The lid of an outdoor socket hangs on one straight pin. Its plastic tail, 35.2 mm wide with a 2.7 mm bore, turns freely through 160° between two plastic cheeks 35.6 mm apart. The cheeks have 2.4 mm holes that open slightly toward the outside, and their outer faces are about 53.5 mm apart at the pin; nothing may stick out there. Each cheek is hollow: behind an inner wall 3 mm thick comes a gap of about 4 mm, then a thin outer wall where the hole widens, so only the inner wall grips. A coil spring with an inside of 3.1 mm at its tightest also sits on the pin. The pin is pushed in from one side, through cheek, lid, spring and second cheek, and must then stay put for good in rain and sea air. A pull on the lid puts up to 40 N across it. The yearly need is 20,000.

The pin has to be tight in the cheeks but free in the lid, and plain wire does both: 2.5 mm is 0.1 mm over the cheek holes and 0.2 mm under the lid's bore. It also leaves the coil room to tighten.

Stainless 316 stands sea air, and hard-drawn wire stays straight while it is pressed through. The ends are formed on the cut length. The knurl, 2.7 mm over its crests, is drawn plain. It lies only at the trailing end, 6 to 8 mm from it, where it bites into the inner wall of the first cheek. At the leading end it would tear up that cheek's hole and scrape through the lid's 2.7 mm bore, so the end without a knurl goes in first.

At 53 mm the pin spans both cheeks and ends just inside their outer faces. Each end narrows to 2.0 mm over 1.5 mm and is rounded, so it finds the lid, the coil and the second 2.4 mm hole without scraping them. Both ends are alike in form.

Shear is small: 40 N over two sections of 4.9 mm² is 4 MPa. Bending counts for more: at worst, with all 40 N midway between the cheeks, 40 × 35.6 / 4 = 356 N·mm over a section modulus of 1.53 mm³ is 232 MPa. Hard-drawn 316 bears that well; soft wire might not.

The part in FreeCAD (millimetres):

```python
"""Hinge pin."""

import math

import FreeCAD as App
import Part
from FreeCAD import Vector

PIN_L = 53
PIN_D, PIN_NOSE, PIN_TAPER = 2.5, 1.5, 0.25  # thicker behind its 2 mm ends
NOSE_R = 0.6


def hinge_pin_section(diameter, length):
    """Half the section of a pin that ends in tapered, rounded noses."""
    end = length / 2
    corner = Vector(diameter / 2 - PIN_TAPER, 0, -end)
    shoulder = Vector(diameter / 2, 0, PIN_NOSE - end)

    # rounding between the flat end and the taper
    taper = (shoulder - corner).normalize()
    setback = NOSE_R * math.tan(math.atan2(PIN_NOSE, PIN_TAPER) / 2)
    arc_start = corner - Vector(setback, 0, 0)
    arc_end = corner + taper * setback
    centre = arc_start + Vector(0, 0, NOSE_R)
    arc_mid = centre + (corner - centre).normalize() * NOSE_R

    bottom = [Vector(0, 0, -end), arc_start, arc_mid, arc_end, shoulder]
    top = [Vector(p.x, 0, -p.z) for p in bottom]

    edges = [
        Part.makeLine(bottom[0], bottom[1]),
        Part.Arc(bottom[1], bottom[2], bottom[3]).toShape(),
        Part.makeLine(bottom[3], bottom[4]),
        Part.makeLine(bottom[4], top[4]),
        Part.makeLine(top[4], top[3]),
        Part.Arc(top[3], top[2], top[1]).toShape(),
        Part.makeLine(top[1], top[0]),
        Part.makeLine(top[0], bottom[0]),
    ]
    return Part.Face(Part.Wire(edges))


pin = hinge_pin_section(PIN_D, PIN_L).revolve(Vector(0, 0, 0), Vector(0, 0, 1), 360)

result = pin
Part.show(result)
```
